Background: a sprue picker's arm is a beam that shoots forward until a block on its tail meets a fixed shock absorber. Design that block.

Requirements, measured from the beam's side face and the centre of its T-slot:
- clamps anywhere along the T-slot (4.5 mm opening) to a strip nut with four M4 threads at 9 mm pitch;
- absorber axis 19 mm out from the face and 6.5 mm up; cap 18 mm across, body 20 mm, and the body lies along the beam ahead of the block;
- takes 15 J over 30 mm of absorber stroke, every cycle, without slipping;
- striking face no more than 15 mm from the beam's rear end, because the tail sweeps an aisle;
- 300 a year.

Fifteen joules over 30 mm is an average of 500 N, pushing the block back along the beam. The block is an L milled from 6061: an upright to be struck and a sole to be clamped.

The upright is 12 mm thick, 24 wide and 30 high, so the whole cap lands on it. At its root the bending is 500 N × 12 mm / 576 mm³ = 10 MPa, and a 3.5 mm radius eases the corner.

The sole could lie behind the upright, but that would push the striking face forward and ask for a longer tail. I put it ahead instead, under the absorber's side. The absorber's body leaves 9 mm there; the sole is 7 mm thick, and the screw heads, sunk 3 mm, stand 1 mm proud and still clear it.

The four M4 screws hold by friction: at 2 kN each and a friction value of 0.15 they resist 1,200 N.

The part in CadQuery (millimetres):

```python
"""Arm stop. Slides along the beam's T-slot to set the stroke; its sole passes beside the absorber."""

import cadquery as cq

CLEAR = {3: 3.4, 4: 4.5, 5: 5.5, 6: 6.6, 8: 9}
COUNTERBORE = {3: 6, 4: 7.5, 5: 9, 6: 11, 8: 14}
STOP_X, STOP_SCREWS, STOP_REACH, STOP_SOLE = (-12, 42), (9, 18, 27, 36), 30, 7  # from its face; the sole lies ahead, which keeps the arm's tail short

back, toe = STOP_X
stop = (
    cq.Workplane("XY", origin=(0, 0, -8))
    .polyline([(back, 0), (toe, 0), (toe, STOP_SOLE), (0, STOP_SOLE), (0, STOP_REACH), (back, STOP_REACH)])
    .close()
    .extrude(24)
    .edges(cq.selectors.NearestToPointSelector((0, STOP_SOLE, 4)))
    .fillet(3.5)
    .edges("|Z and >Y")
    .fillet(1)
)
stop = (
    stop.copyWorkplane(cq.Workplane("ZX", origin=(0, STOP_SOLE, 0)))
    .pushPoints([(0, x) for x in STOP_SCREWS])
    .cboreHole(CLEAR[4], COUNTERBORE[4], 3)
)

result = stop
```
